In a camera head, a 12 mm shaft turns in two flanged ball bearings of 12 × 21 × 5 mm, whose inner rings stand 40 mm apart. M5 screws at the shaft's ends clamp everything on it together with up to 4 kN. Without a support between the rings, that force would pass through the balls. Design this support. The outer rings begin at 15.5 mm diameter and stand still while the shaft turns, through 45 degrees at most. The place is dry, and 100 a year are enough.

The clamping force should run from one inner ring to the other and nowhere else, so a plain tube round the shaft is enough. Its length is 40 mm, the distance between the rings.

The bore is 12.1 mm, which slides over the shaft without tilting. The outside is 15 mm: it covers the inner ring's face but stays 0.25 mm inside the outer ring, so nothing rubs. One outer edge has a 0.3 mm chamfer, which makes that end the smallest section, 48 mm². There 4,000 N gives 84 MPa, well within what 6061-T6 bears.

It is turned from bar in aluminium, bored and parted off. Steel would be stronger than needed, and heavier.

CAD program (CadQuery, mm):

```python
"""Tilt sleeve. Between the inner rings, so that the shaft's end screws don't load the balls."""

import cadquery as cq

B6801 = (12, 21, 5)
YOKE_X = 24


def turned(profile):
    """Revolves a profile of (radius, z) corners about z."""
    return cq.Workplane("XZ").polyline(profile).close().revolve(360, (0, 0), (0, 1))


def sleeve(bore_d, d, length, edge=0.3):
    """The profile of a plain spacer."""
    a, b = bore_d / 2, d / 2
    return [(a, length), (b - edge, length), (b, length - edge), (b, 0), (a, 0)]


TILT_SLEEVE = sleeve(12.1, 15, 2 * (YOKE_X + 1 - B6801[2]))

result = turned(TILT_SLEEVE)
```
